On the front of a breaker, a pinion moves a toothed slider up and down, and the slider throws the breaker's toggle. This cover closes the drive, guides the slider and supports the pinion.

Places are from the shaft's axis, heights from the steel base plate under the cover.
- Four M5 screws: 48 mm to either side, 40 below and 97 above.
- Pinion: pitch radius 24 mm, 20 degree teeth up to 8.1 mm high. Its hub, 21.8 mm across, also turns in a 22 mm hole in the base plate, and goes on to 37 mm.
- Slider: 76 wide, 117 long, up to 8.1 mm high. It must run between 55.1 mm below and 105.9 mm above, and no further.
- The toggle's tip, 30 mm wide, rises to 11 mm and moves from 39 to 95 mm above the axis.
- On the left a bracket's foot begins 42 mm out. In height, 31 mm is free.
- Torque: 10 Nm.
- The material must insulate and be self-extinguishing.

Yearly need: 600.

One moulding can be guide, end stop and bearing at once. I use flame-retardant nylon with glass fibre, which insulates and slides on steel.

The slider runs in a pocket 76.6 mm wide, so its sides guide it. The pocket is 161.2 mm long, the slider's length plus its 44 mm stroke, so the end walls stop it with at most 0.1 mm of play. The roof at 8.4 mm keeps it down on the base. With 3 mm walls the box stays just clear of the bracket's foot.

At 10 Nm the teeth push with 10 / 0.024 = 417 N, and apart with 417 x tan 20 = 152 N, together 444 N. A boss round the shaft, 17.6 mm long, gives a bearing at its outer end: the bore is 22 mm there, and its draft opens it to 22.4 mm at the roof, so the hub bears on a narrow band. Even if 2 mm of the bore takes all of this, the pressure is only 444 / (21.8 x 2) = 10 MPa, against a strength of about 100 MPa.

Over the toggle the roof is raised by 3 mm, which leaves 0.4 mm above its tip. A 3 mm flange of 108 x 174 mm takes the four screws.

The part in build123d (millimetres):

```python
"""Drive cover. Its walls guide the slider and end its stroke."""

from math import radians, tan
from build123d import *

QUARTER = 90
HANDLE_SWEEP = QUARTER + 15  # from ON past OFF to RESET, where a tripped breaker latches again
DRIVE_MODULE = 2
DRIVE_TEETH = 24
DRIVE_T = 8
JOURNAL_D = 22
DRIVE_R = DRIVE_MODULE * DRIVE_TEETH / 2
SLIDER_HALF, SLIDER_FOOT, SLIDER_HEAD, TOGGLE_Y = 38, -30, 87, 70
SLIDER_STROKE = DRIVE_R * radians(HANDLE_SWEEP)
SLIDER_MIDDLE = (SLIDER_FOOT + SLIDER_HEAD + DRIVE_R * radians(QUARTER) - SLIDER_STROKE) / 2
DRIVE_SIZE, DRIVE_BOSS, DRIVE_MIDDLE = (108, 174), 26, 25
DRIVE_SCREWS = [(x, y) for x in (-48, 48) for y in (-40, 97)]
DRIVE_WALL, TOGGLE_ROOM = 3, (36, 64)
CLEAR = {2.9: 3.2, 3.9: 4.5, 4: 4.5, 4.8: 5.5, 5: 5.5, 5.5: 6, 6: 6.6, 8: 9, 10: 11, 12: 13.5}
PIN_DRAFT = 0.6
ROOT_R = 0.8
CUT = Mode.SUBTRACT
XY = Plane.XY


def prism(shape, start, end, plane=XY, mode=Mode.ADD, draft=0):
    """Extrudes a sketch between two heights over a plane; with draft it narrows toward the end."""
    way = plane.z_dir if end > start else -plane.z_dir
    faces = [f if f.normal_at().dot(way) > 0 else -f for f in (plane.offset(start) * shape).faces()]
    extrude(faces, amount=abs(end - start), dir=way, taper=draft, mode=mode)


def discs(d, points=((0, 0),)):
    with BuildSketch() as sketch:
        with Locations(*points):
            Circle(d / 2)
    return sketch.sketch


def oblongs(w, h, r=0, points=((0, 0),), angle=0):
    with BuildSketch() as sketch:
        with Locations(*points):
            RectangleRounded(w, h, r, rotation=angle) if r else Rectangle(w, h, rotation=angle)
    return sketch.sketch


def cored(d, start, end, points=((0, 0),)):
    """Moulded holes that narrow to d at their end."""
    prism(discs(d + 2 * abs(end - start) * tan(radians(PIN_DRAFT)), points), start, end, mode=CUT, draft=PIN_DRAFT)


def round_roots(part, *heights, r=ROOT_R):
    """Rounds the corners where walls, ribs and bosses rise from the floors at these heights."""
    roots = []
    for floor in part.faces().filter_by(XY):
        if min(abs(floor.center().Z - z) for z in heights) < 0.01:
            rising = {edge for face in part.faces() if (face.center() - floor.center()).dot(floor.normal_at()) > 0.01 for edge in face.edges()}
            roots += [edge for edge in floor.edges() if edge in rising]
    fillet(roots, r)


def drill(d, points, start, end, plane=XY):
    prism(discs(d, points), start, end, plane, CUT)


w, length, roof = 2 * SLIDER_HALF + 0.6, SLIDER_HEAD - SLIDER_FOOT + SLIDER_STROKE + 0.2, DRIVE_T + 0.4
t, middle, toggle = DRIVE_WALL, [(0, SLIDER_MIDDLE)], [(0, TOGGLE_Y)]
with BuildPart() as part:
    prism(oblongs(*DRIVE_SIZE, 5, [(0, DRIVE_MIDDLE)]), 0, t)
    prism(oblongs(w + 2 * t, length + 2 * t, 4, middle), t, roof + t, draft=1)
    fillet(part.faces().sort_by(Axis.Z)[-1].edges(), t)
    prism(discs(JOURNAL_D + 2 * t), roof + t, DRIVE_BOSS, draft=1)
    prism(oblongs(*(size + 2 * t for size in TOGGLE_ROOM), 5, toggle), roof + t, roof + 2 * t, draft=1)  # room for the toggle's tip
    prism(oblongs(w, length, 1.5, middle), 0, roof, mode=CUT, draft=PIN_DRAFT)
    prism(oblongs(*TOGGLE_ROOM, 2, toggle), roof, roof + t, mode=CUT, draft=1)
    round_roots(part, t, roof + t)
    round_roots(part, roof, r=ROOT_R / 2)
    cored(JOURNAL_D, roof, DRIVE_BOSS)
    drill(CLEAR[5], DRIVE_SCREWS, 0, t)

result = part.part
```
